This plate carries a small line laser and sits loose on a guillotine, held only by weight and two pins. Datum: centre of the first pin; x runs along the plate, y to the rear.

- Seat available: x −8 to 95, y −5 to 42 mm.
- Pins at (0, 0) and (61, 0): 4 mm in diameter below the plate, with 2.4 mm soft tails to be peened from above. Nothing may stand proud on top.
- Cell holder: M2 screws at (14.5, 9.8) and (46.5, 9.8), reaching 4.2 mm below the plate's top.
- Swinging bracket: M4 screw at (84, 12.8), reaching 4.5 mm down, tightened to 0.8 N m.
- The bracket's 5 mm peg, 2 mm long, at (73.7, 12.8), must stop the swing between 8 and 12 degrees each way.
- No screw may touch the seat.
- Mass 130 to 200 g.
- Office use; 3,000 a year.

Weight is the plate's main job, so it is mild steel. A 100 mm length of 40 × 5 mm bright flat bar weighs 157 g, or 153 g after drilling, and fits the seat from x −6 to 94. Stock bar needs no milling of its faces.

The 5 mm thickness leaves 0.5 mm below the M4 screw's tip and 0.8 mm below the M2 tips, so the tapped holes can run straight through.

Each pin hole is 2.5 mm for the 2.4 mm tail. A 6 mm, 120° countersink on top takes the spread metal flush with the surface, while the pin's 4 mm shoulder bears underneath.

The peg's hole is 8.5 mm. That leaves 1.75 mm all round, and at 10.3 mm from the pivot it stops the swing at 9.7° each way.

All holes are made from above in one set-up, so their positions do not depend on a second clamping. The plate is then tumbled and zinc plated against rust.

The model, in CadQuery:

```python
"""Base plate. The origin is its front left bottom corner; the first pin, the brief's datum, is at x 6, y 4."""

import cadquery as cq

PLATE_L, PLATE_W, PLATE_T, PLATE_EDGE = 100, 40, 5, 0.3
PIN_PITCH, PIN_Y, SINK_D, SINK_ANGLE = 61, 4, 6, 120
TAIL_HOLE = 2.5
PIVOT_D = 4
HOLDER_SCREW_D = 2
HOLDER_X, HOLDER_Y = 36.5, 13.8
SADDLE_PITCH = 32
BRACKET_X, BRACKET_Y = 87, 25
PIVOT_X = 3
PIVOT_Y = -8.2
PEG_X = -7.3
PEG_HOLE = 8.5
PIN_PLACES = [(HOLDER_X + side * PIN_PITCH / 2, PIN_Y) for side in (-1, 1)]
HOLDER_SCREW_PLACES = [(HOLDER_X + side * SADDLE_PITCH / 2, HOLDER_Y) for side in (-1, 1)]
PIVOT_PLACE, PEG_PLACE = [(BRACKET_X + x, BRACKET_Y + PIVOT_Y) for x in (PIVOT_X, PEG_X)]

plate = (
    cq.Workplane("XY")
    .box(PLATE_L, PLATE_W, PLATE_T, centered=False)
    .edges("|X")
    .fillet(PLATE_EDGE)
    .faces(">Z")
    .workplane(origin=(0, 0, PLATE_T))
    .pushPoints(PIN_PLACES)
    .cskHole(TAIL_HOLE, SINK_D, SINK_ANGLE)
    .pushPoints([PIVOT_PLACE])
    .hole(PIVOT_D)  # tapped M4
    .pushPoints(HOLDER_SCREW_PLACES)
    .hole(HOLDER_SCREW_D)  # tapped M2
    .pushPoints([PEG_PLACE])
    .hole(PEG_HOLE)
)

result = plate
```
